The left tail panel has a servo inside it, reached through an opening in the lower skin. Your part holds the servo and gives the cover a seat.

Datum: the servo's output axis, which runs along x midway between the skins, with its arm swinging at x 0; x up the panel, y aft, z toward the upper skin. On this left panel these axes are a left-handed set. The skins' inner faces form a symmetrical NACA section, 134 long and 13 thick, starting at y -51. The opening is 63 x 46, centred at x 18.5, y -7.5. An 8 mm spar lies at y -36.

The servo's body fills x 4 to 39, y -22.5 to 7.5, z ±5. Its 1.5 mm lugs are centred on z 0, with 2.2 x 6.5 mm tapping screws at x 22, y -25 and 10. Its plug pair, 9 x 5.5 in section, lies at x -5.5; a 2 mm lead arrives at y -20 from lower x. Four such screws hold the cover at x -9 and 46, y -26 and 11.

The rod pulls with up to 60 N, 15 mm below the axis. 100 a year.

At 60 N and 15 mm the servo twists with 0.9 N m. Its lug screws are 35 mm apart, so each in turn sees about 26 N of pull besides half the rod's force. The rod also pulls 22 mm to the side of their line, which adds 38 N across each, so that the side load on a screw comes to 48 N. That asks for solid posts tied to a broad glued flange, and the flange has to follow the skin. Sintered PA12 gives both in one piece, bare for the glue.

The flange is 73 x 54 mm and 1.4 mm thick, so it laps the skin by 5 mm at the ends and 4 mm at the sides, and its inner part is the cover's seat. Its wall rises to z 5.4, just under the upper skin, and steps inward at z 0.75 to seat the lugs, which leaves 4.6 mm of thread.

The body's opening runs on to x -8.3 as a trough for the plug pair, and a 5 mm notch lets the lead in. Pilot holes are 1.7 mm; the cover's four have 6 mm bosses.

The model, in build123d:

```python
"""Left tail servo frame. The origin lies on the panel's leading edge and x runs down the panel: the brief's datum is at x -70, y 52, z 0."""

import functools
import math
from collections import namedtuple
from build123d import *

SKIN = 1.0  # wall of wing and tail
BOND = 0.19  # glue line under a formed skin, and between an upper and a lower one
SLIP = 0.2  # play of a tube or pin in a bonded or drilled hole
FAR = 1000
TAPPING_PILOT = 1.7
Foil = namedtuple("Foil", "x nose chord thick rise camber sag", defaults=(0, 0.02, 0))  # the sag fades out toward the trailing edge
TAIL_RIBS = (160, 280)
Surface = namedtuple("Surface", "root tip hinge_y hinge_z flap_from flap_to servo_x web_y ears")
FIN = Surface(Foil(40, 0, 135, 15, 0, 0), Foil(400, 0, 135, 15, 0, 0), 92, 0, 41, 399, 70, 81, TAIL_RIBS)
LINK = 40
SERVO_LUGS = [(22, -25), (22, 10)]
SERVO_LEAD_Y = -20
SERVO_SOCKET = (9, 8, 5.5)
SERVO_PLUG_AT = (-5.5, -5.6)
SERVO_WINDOW = (18.5, -7.5, 63, 46)  # x, y, length, width, from the servo's arm
SERVO_COVER_SCREWS = [(x, y) for x in (-9, 46) for y in (-26, 11)]


def facing(point, way):
    return Plane(point, z_dir=way).location


def on_surface(solid, start, way):
    """Where a ray from outside meets the solid; z points out of it."""
    point, normal = min(((p, n) for face in solid.faces() for p, n in face.find_intersection_points(Axis(start, way))), key=lambda hit: (hit[0] - Vector(start)).length)
    return facing(point, normal if normal.dot(Vector(way)) < 0 else -normal)


def block(x=(-FAR, FAR), y=(-FAR, FAR), z=(-FAR, FAR)):
    return Solid.make_box(x[1] - x[0], y[1] - y[0], z[1] - z[0], Plane((x[0], y[0], z[0])))


def drum(d, z0, z1):
    return Solid.make_cylinder(d / 2, z1 - z0, Plane.XY.offset(z0))


def bore(d, z0, z1):
    """Cuts a hole along z at the current locations."""
    add(drum(d, z0, z1), mode=Mode.SUBTRACT)


def window(x, y, width, length, corner=None, z=(-FAR, FAR)):
    """An upright prism with round corners; a slot or a hole if no corner is given."""
    with BuildSketch(Plane.XY.offset(z[0])) as outline:
        with Locations((x, y)):
            if corner:
                RectangleRounded(width, length, corner)
            elif width == length:
                Circle(width / 2)
            else:
                SlotOverall(max(width, length), min(width, length), rotation=90 * (length > width))
    return Solid.extrude(outline.face().moved(Pos(0, 0, z[0])), (0, 0, z[1] - z[0]))


def foil_at(ends, x):
    a, b = ends[:2]
    return Foil(*(u + (v - u) * (x - a.x) / (b.x - a.x) for u, v in zip(a, b)))


def foil_point(row, way, u, out):
    """A point of the upper (way 1) or lower (-1) side at the share u * u of the chord, lying "out" outside the skin's inner face."""
    chord = row.chord - SKIN

    def inner(u):
        s = u * u
        half = 5 * (row.thick - 2 * SKIN) * (0.2969 * u - 0.126 * s - 0.3516 * s**2 + 0.2843 * s**3 - 0.1036 * s**4)
        camber = row.camber * chord * (1 - ((s - 0.4) / (0.4 if s < 0.4 else 0.6)) ** 2)
        sag = row.sag * (1 - (max(s - 0.3, 0) / 0.7) ** 1.8)
        return Vector(row.x, row.nose + SKIN + chord * s, row.rise + camber - sag + way * half)

    along = (inner(u + 1e-5) - inner(u)).normalized()
    return inner(u) + (Vector(0, -1, 0) if u == 0 else Vector(0, 0, way) if u == 1 else Vector(0, -along.Z, along.Y) * way) * out


def share(row, y):
    return math.sqrt((y - row.nose - SKIN) / (row.chord - SKIN))


def foil_side(row, way, out, u0=0, u1=1):
    return Edge.make_spline([foil_point(row, way, u0 + (u1 - u0) * k / 12 if k < 12 else u1, out) for k in range(13)], parameters=list(range(13)))


def foil(row, out=SKIN, y0=None, y1=None):
    """A section's outline: the skin's outer face, or any depth in it; cut square at y0 and y1 if they are given."""
    upper, lower = (foil_side(row, way, out, share(row, y0) if y0 else 0, share(row, y1) if y1 else 1) for way in (1, -1))
    return Wire([upper, lower, *(Edge.make_line(upper @ end, lower @ end) for end in (1, 0) if (upper @ end - lower @ end).length > 1e-6)])


def wing_piece(ends, x0, x1, out=SKIN, y0=None, y1=None):
    return Solid.make_loft([foil(foil_at(ends, x), out, y0, y1) for x in (x0, x1)], ruled=True)


def servo_place(surface):
    return Pos(surface.servo_x, surface.hinge_y - LINK, surface.hinge_z)


@functools.cache
def cover_screws(surface):
    outside = wing_piece(surface, surface.root.x, surface.tip.x)
    return [on_surface(outside, (servo_place(surface) * Pos(x, y, -50)).position, (0, 0, 1)) for x, y in SERVO_COVER_SCREWS]


def servo_frame(surface):
    """Bonded inside the lower skin: a rim for the cover, and a wall with two posts for the servo's lugs and a trough for its plug."""
    at, (x, y, length, width) = servo_place(surface), SERVO_WINDOW
    front, rear = surface.hinge_y - LINK - 40, surface.hinge_y - LINK + 26
    room = lambda out: wing_piece(surface, surface.servo_x - 25, surface.servo_x + 62, out, front, rear)
    wall, trough = at * window(x - 2, y, 55, 46, 3, (-30, 5.4)), SERVO_PLUG_AT[0] - (SERVO_SOCKET[2] + SLIP) / 2
    bosses = [p * drum(6, -7.5, 0) for p in cover_screws(surface)]
    with BuildPart() as frame:
        add(room(-BOND) & at * window(x, y, length + 10, width + 8, 6, (-30, 5.4)))
        add((room(-1.6) + at * block((-30, 70), (-50, 40), (0, 30))).cut(wall, *bosses), mode=Mode.SUBTRACT)
        with Locations(at):
            add(window(x, y, 46, 41, 1.5, (-30, -0.75 + 1.5)), mode=Mode.SUBTRACT)
            add(block((trough, x + 23), (-22.8, 7.8), (-30, 30)), mode=Mode.SUBTRACT)
            add(block((-20, 0), (SERVO_LEAD_Y - 2.5, SERVO_LEAD_Y + 2.5), (-2.2, 30)), mode=Mode.SUBTRACT)  # the panel's lead is laid in before the skins close
            with Locations(*SERVO_LUGS):
                bore(TAPPING_PILOT, 0, 10)
        with Locations(*cover_screws(surface)):
            bore(TAPPING_PILOT, -9, 0)
    return frame.part


@functools.cache
def make_right_tail_servo_frame():
    return servo_frame(FIN)


result = mirror(make_right_tail_servo_frame(), Plane.YZ)
```
